Design the socket by which a lifter's handlebar is fixed to each of its two sliding guide tubes. It has to come apart for service.
- Datum: the handlebar's axis, with the guide tube square to it.
- Handlebar side: a stainless sleeve, 33.7 outside, to be joined for good.
- Guide tube: 26.9 outside, its end 18 from the datum. Inside it sits a plug with an M6 thread through it, upright, 43 from the datum.
- A push rod of 8 mm runs along the middle and must stay free.
- Load: 100 N at the handlebar, up, down or along the tube.
- Room: up to 75 from the datum, where the guide slides toward a fixed bush.
- Wet hands and stone dust. 600 a year.

A tube socket keeps the middle open for the rod. I turn it from thick 304 tube to 33.7, the same as the sleeve it meets, and bore it 27.2 for the guide tube. It ends 66 from the datum, so 48 mm of guide lies inside, nearly two diameters, and the fit carries the bending instead of the screws.

The front is notched to a 33.7 cylinder, which gives a close weld all round. The notch's two ears would run out to feather edges; cutting the tube off 6 mm from the datum leaves them blunt.

Two 6.2 holes, above and below at 43, take M6 screws into the plug. They are close holes because these screws locate the guide lengthwise. The weld lies at the other end, so the handlebar unit can be unscrewed whole. The rear rims are chamfered 0.5.

The model, in build123d:

```python
"""Tee branch. Origin: on the handlebar's axis; z runs along the guide tube, y downward."""

from build123d import *

CLOSE_M6 = 6.2  # where the screw locates the piece
EDGE = 0.5  # chamfer of turned pieces
PIPE_HOLE = 27.2
HANDLEBAR_Y = -921
TEE_D = 33.7
BRANCH_FROM = 6
BRANCH_L = 66
TEE_SCREW_Y = -878
X = Vector(1, 0, 0)
Y = Vector(0, 1, 0)
UP = (Align.CENTER, Align.CENTER, Align.MIN)


def on(at, way, x=None):
    """A place whose z axis points along way."""
    return Plane(Vector(at), x_dir=x, z_dir=way).location


def drill(at, way, d, deep, point=False):
    """A hole in the piece being built; a blind one ends in the drill's point."""
    with Locations(on(at, way)):
        Cylinder(d / 2, deep, align=UP, mode=Mode.SUBTRACT)
        if point:
            with Locations((0, 0, deep)):
                Cone(d / 2, 0, 0.3 * d, align=UP, mode=Mode.SUBTRACT)


def ring_section(d, bore, plane=Plane.XY):
    with BuildSketch(plane) as outline:
        Circle(d / 2)
        Circle(bore / 2, mode=Mode.SUBTRACT)
    return outline.sketch


with BuildPart() as branch:
    extrude(ring_section(TEE_D, PIPE_HOLE, Plane.XY.offset(BRANCH_FROM)), BRANCH_L - BRANCH_FROM)
    chamfer(branch.edges().group_by(Axis.Z)[-1], EDGE)
    drill((-TEE_D, 0, 0), X, TEE_D, 2 * TEE_D)  # coped to the run
    drill((0, -TEE_D, TEE_SCREW_Y - HANDLEBAR_Y), Y, CLOSE_M6, 2 * TEE_D)

result = branch.part
```
